- Job: foot of a welded pedestal that carries a welding robot; it passes the robot's forces into the shop floor.
- Datum: centre of the plate, on the floor.
- Floor: four M24 anchors on a 480 mm square, already set.
- Above: a square steel tube, 340 mm outside with 8 mm walls and 36 mm corner radius, is welded on centrally. Nothing passes through the tube.
- Loads: 405 kg standing weight and 5 kN m tipping in any direction in work. When the robot hits its end stop: about 11 kN m tipping, 14 kN m twist and 10 kN sideways.
- Indoors, with spatter and grinding dust.
- 1,500 a year.

The plate must carry tipping from the tube's corners out to four anchors. I take 20 mm S235 plate, which welds readily to the tube, plasma-cut and painted with the finished pedestal.

When a stop crash tips it over a corner, one anchor pulls at most 11 kN m / 0.68 m = 16 kN. It sits 114 mm from the tube's corner. Spread over about 228 mm of plate, that bends it to 120 MPa, against a yield of 225. Each anchor also takes up to 14 / (4 × 0.34) + 10 / 4 = 13 kN in shear.

The outline is 560 mm square with 20 mm corners, which leaves 27 mm of metal outside each 26 mm anchor hole. A 200 mm hole in the middle saves 4.9 kg. It lies well inside the tube, away from the path between wall and anchors.

CAD program (OpenSCAD, mm):

```openscad
// Floor plate.

$fn = 192;

FLOOR_PLATE = 560;
PLATE_T = 20;
CORNER_R = 20;
eps = 0.01;

module rounded_square(size, r) {
    offset(r = r)
        square(size - 2 * r, center = true);
}

difference() {
    linear_extrude(height = PLATE_T)
        rounded_square(FLOOR_PLATE, CORNER_R);

    translate([0, 0, -eps])
        cylinder(h = PLATE_T + 2 * eps, r = 100);

    // floor anchors M24
    for (x = [-1, 1], y = [-1, 1])
        translate([x * (FLOOR_PLATE - 80) / 2, y * (FLOOR_PLATE - 80) / 2, -eps])
            cylinder(h = PLATE_T + 2 * eps, r = 13);
}
```
